- Sets the height and tilt of a machine column while two columns are brought onto one axis. One is used at each foot bolt.
- Datum: the bolt's axis on the underside of the column's foot.
- The bolt is M16. The foot's edge lies 22 mm from its axis, and the foot's plate reaches at least 25 mm to each side.
- The gap between foot and pad is about 1 mm and differs from bolt to bolt.
- It must go in and out from that edge with the bolt in place and only slackened.
- The bolt clamps it with about 100 kN; it doesn't move afterwards.
- Indoor workshop air, some damp.
- 24 to a machine, 2,400 a year.

A closed washer would mean drawing the bolt at every trial, so this is a slotted plate. The slot is 18 mm wide, ends in a half round on the bolt's axis and opens at one edge. The shim slides in round the standing bolt.

Under the foot it measures 50 x 44 mm with 4 mm corners. The closed side reaches 22 mm from the bolt, flush with the foot's edge. If it ended there, it would go in but not come out from that edge, as the fitter would have nothing to pull it by. So the closed side has a tab 20 mm wide that stands 15 mm past the foot's edge; the pad reaches 5 mm past it, so 10 mm stay clear for pliers. After the last tightening the fitter taps the tab down over the pad's edge, where it can't catch a leg. About 1,660 mm² of steel remains under load, so 100 kN gives 60 MPa, too little to crush it.

The sheet is zinc-coated DC01, 0.91 mm thick as the middle size. The fitter picks a thinner or thicker one for each bolt. At 2,400 a year, laser cutting from sheet needs no tool, and a new thickness needs only another sheet.

The part in CadQuery (millimetres):

```python
"""Column shim."""

import cadquery as cq

CLEARANCE = {3: 3.4, 4: 4.5, 5: 5.5, 6: 6.6, 8: 9, 10: 11, 12: 13.5, 16: 18}

T1 = 0.91
COLUMN_BOLT_D = 16
SHIM = (50, 44)
SHIM_TAB = (20, 15)  # its width, and its reach past the foot's edge

r = CLEARANCE[COLUMN_BOLT_D] / 2
tab_length = SHIM[1] / 2 + SHIM_TAB[1]

# pliers pull it out by this tab
tab = (
    cq.Workplane("XY", origin=(0, tab_length / 2, -T1))
    .rect(SHIM_TAB[0], tab_length)
    .extrude(T1)
    .edges("|Z")
    .fillet(4)
)

slot = (
    cq.Workplane("XY", origin=(0, (r - SHIM[1]) / 2, -T1))
    .slot2D(SHIM[1] + r, 2 * r, 90)
    .extrude(T1)
)

# of middle thickness; one is picked for each bolt and slid in round it, which sets height and tilt
result = (
    cq.Workplane("XY", origin=(0, 0, -T1))
    .rect(*SHIM)
    .extrude(T1)
    .edges("|Z")
    .fillet(4)
    .union(tab)
    .cut(slot)
)
```
